- A loose cap in which an installer lays eight wires; two hinged wings then drive it onto cutting blades.
- Datum: jack face (depth), centreline (height), mid-plane (side).
- Columns: heights 4.2 to 8.35 mm, above and below, ending at 30.4 mm depth. Slots about 1.4 mm wide cross them at sides ±2.4 and ±5.45 mm.
- Blades: 2.4 x 0.4 mm, turned 45 degrees, at height ±6.4 in each slot, tips at 29.5 mm.
- Wires: 1.0 mm, running in height; final centre 27.4 mm deep, 30 N each.
- Cable: up to 7.5 mm, from behind. A 0.7 mm key inside the lower column, from height -3.45 mm, must prevent reversed fitting.
- Wings: two bosses each, over 4.1 mm from the mid-plane, sweep inward from height 10.7 to 5 mm and end at 31.5 mm depth. Hinges lie at 15.0 mm. Hand force at most 100 N a wing, applied 19 mm behind the hinge.
- Room: ±10.9 mm high, ±7.7 mm wide.
- 500,000 a year, V-0.

Each wing has to push with 120 N, so the back carries four sloping cams for the bosses. Their steepest flank rises 1.2 mm in 2.9 mm. With friction of 0.3 that takes 98 N at the boss, or about 85 N at the fingers. The total drive is 1.9 mm.

Four rails pass beside the columns. Their notches are 0.9 mm wide and grip the 1.0 mm insulation; 1.4 mm mouths make them easy to fill. Between the rails, stuffers 1.3 mm thick enter the column slots and press each wire down on both sides of its blade, with a 2.1 mm gap for the blade itself.

The cable's bore is 7.6 mm and sits 0.8 mm low. It thus cuts open the lower inner rail, which lets the key pass, while the upper rail stays whole and blocks it. The price is that jackets over about 6.5 mm must end at the key.

A plain round bore would also take the inner walls of the lower inner rail's two notches at sides ±2.4 mm: it reaches 2.0 mm from the mid-plane, and those walls end at 1.95 mm. Only the outer rail would then grip these two wires, and they could lean away from their slots. So the bore stops at height -3.45 mm in this rail, from its front to 30.0 mm depth where the key ends, leaving a 1.1 mm gap for the key. The wall on each side of the gap is 1.4 mm wide and 0.6 mm thick, so it grips its wire over 0.6 mm, where a whole rail has 1.15 mm.

PC V0 keeps the thin rails tough. Every notch opens forward, and the bore's last 1.5 mm, 7.7 mm wide, opens backward, so two plates mould it.

The model, in FreeCAD:

```python
"""Wire cap. Drawn where it sits on the columns when the wings are shut: x is the height, -y the depth from the jack's face, z the side"""

import math

import FreeCAD as App
import Part
from FreeCAD import Vector

DRAFT = 0.5
PLAY = 0.05
GAP = 0.1
LAND = 0.5
PIVOT_D = 15.0
COLUMN_IN = 4.2
COLUMN_OUT = 8.35
MOUTH_W = 2.4
IDC_X = 6.4
IDC_Z = (5.45, 2.4, -2.4, -5.45)
IDC_TIP = 29.5
WIRE_SEAT = 27.4
IDC_SPOTS = [(x, z) for x in (-IDC_X, IDC_X) for z in IDC_Z]
WING_H = 18.2
BOSS_X = 16.5
CABLE_R = 3.8
KEY_IN, KEY_END, KEY_GAP = 3.45, 30.0, 1.1
CAP_X, CAP_H, CAP_T, CAP_FRONT, RAIL_T, RAIL_PLAY = 10.7, 15.2, 1.05, 25.7, 1.15, 0.15
CAM_FLAT, CAM_X, CAM_DROP, CAM_FALL, CAM_START_R, CAM_R, CAM_Z, PLATE_X = 5.1, 7.8, 0.7, 1.9, 4.0, 20.0, 3.8, 7.2
INSULATION, WIRE_GRIP, NOTCH_MOUTH, STUFFER_T, BLADE_ROOM, BORE_OFFSET = 1.0, 0.9, 1.4, 1.3, 2.1, 0.8
CAP_BACK = PIVOT_D + BOSS_X
CAP_SIDE = CAP_BACK - CAM_FALL


def mirrored(*corners):
    """The corners of one side, and then those of the other."""
    return [*corners, *[(-x, y) for x, y in reversed(corners)]]


def extruded(points, direction):
    """The closed outline through the points, extruded."""
    return Part.Face(Part.makePolygon([*points, points[0]])).extrude(direction)


def upright_edges(shape, y):
    """The edges along z at the given y."""
    edges = []
    for edge in shape.Edges:
        a, b = edge.Vertexes[0].Point, edge.Vertexes[-1].Point
        if abs(a.z - b.z) > 1e-6 and abs(a.y - y) < 1e-6:
            edges.append(edge)
    return edges


def prism(x0, x1, height, start, end, z=0, draft=DRAFT):
    """A rectangle from x0 to x1 at the depth start, drawn with draft to the depth end."""
    x0, x1 = sorted((x0, x1))
    z0, z1 = z - height / 2, z + height / 2
    inset = abs(end - start) * math.tan(math.radians(draft))
    back = (x0, x1, z0, z1)
    front = (x0 + inset, x1 - inset, z0 + inset, z1 - inset)
    if start < end:
        back, front = front, back
    return Part.makeWedge(
        back[0], -max(start, end), back[2], front[2], front[0],
        back[1], -min(start, end), back[3], front[3], front[1],
    )


def cap_blank():
    """The cap's outside: its back falls away at 15 to 22 degrees in four cams, on which the bosses ride in line with the blades."""
    corners = mirrored((CAP_X, -CAP_SIDE), (CAM_X, CAM_DROP - CAP_BACK), (CAM_FLAT, -CAP_BACK))
    cams = extruded([Vector(x, y, -CAP_H / 2) for x, y in corners], Vector(0, 0, CAP_H))
    cams = cams.makeFillet(CAM_R, upright_edges(cams, CAM_DROP - CAP_BACK))
    cams = cams.makeFillet(CAM_START_R, upright_edges(cams, -CAP_BACK))
    middle = Part.makeBox(2 * CAP_X, CAM_FALL, 2 * CAM_Z, Vector(-CAP_X, -CAP_BACK, -CAM_Z))
    middle = middle.makeFillet(RAIL_T, upright_edges(middle, -CAP_BACK))
    return cams.fuse(middle).fuse(prism(-CAP_X, CAP_X, CAP_H, CAP_SIDE, CAP_FRONT)).removeSplitter()


plate, seat, inner, outer = CAP_BACK - CAP_T, WIRE_SEAT + INSULATION / 2, COLUMN_IN - RAIL_PLAY - RAIL_T, COLUMN_OUT + RAIL_PLAY
cap = cap_blank()

# Rooms for the columns and for the pairs leave four rails round the cable hole
rooms = []
for s in (-1, 1):
    rooms.append(prism(s * (inner + RAIL_T), s * (outer + PLAY), WING_H, CAP_FRONT, plate))
    # Windows where the cams would leave the back too thin
    for z in (-CAP_H / 2, CAP_H / 2):
        for x, start in ((PLATE_X, CAM_Z), (CAM_FLAT + LAND, IDC_Z[0] + STUFFER_T - 2 * GAP)):
            rooms.append(prism(s * x, s * outer, CAP_H - 2 * start, plate, CAP_BACK, z=z, draft=0))
rooms.append(prism(-inner, inner, CAP_H - 2 * RAIL_T, CAP_FRONT, plate))
rooms = rooms[0].multiFuse(rooms[1:])

# A stuffer astride each blade, and the notches that grip the wires
for x, z in IDC_SPOTS:
    rooms = rooms.cut(prism(x - (IDC_X - inner - LAND), x + (IDC_X - inner - LAND), STUFFER_T, CAP_BACK, seat, z=z))
cap = cap.cut(rooms)
for x, z in IDC_SPOTS:
    cap = cap.cut(prism(x - BLADE_ROOM / 2, x + BLADE_ROOM / 2, MOUTH_W, seat, IDC_TIP + 2 * GAP, z=z))
for z in IDC_Z:
    corners = mirrored((NOTCH_MOUTH / 2, -CAP_FRONT), (WIRE_GRIP / 2, -CAP_FRONT - LAND), (WIRE_GRIP / 2, -seat))
    notch = extruded([Vector(CAP_X, y, z + side) for side, y in corners], Vector(-2 * CAP_X, 0, 0))
    cap = cap.cut(notch)

# The cable's bore opens the lower inner rail (-x) for the key; the upper one stays whole, so the cap goes on one way only
bore_l = CAP_BACK - CAP_FRONT
bore = Part.makeCone(
    CABLE_R,
    CABLE_R + bore_l * math.tan(math.radians(DRAFT)),
    bore_l,
    Vector(-BORE_OFFSET, -CAP_BACK, 0),
    Vector(0, 1, 0),
)
# Beside the key it stops at the key's height, so that the rail's middle notches keep their inner walls
for s in (-1, 1):
    bore = bore.cut(prism(-KEY_IN, -COLUMN_OUT, CABLE_R, KEY_END, CAP_FRONT, z=s * (KEY_GAP + CABLE_R) / 2))
cap = cap.cut(bore)
# Behind the key's end the rear plate forms the bore, a little wider
cap = cap.cut(Part.makeCylinder(CABLE_R + PLAY, CAP_BACK - KEY_END, Vector(-BORE_OFFSET, -KEY_END, 0), Vector(0, -1, 0)))

result = cap.removeSplitter()
Part.show(result)
```
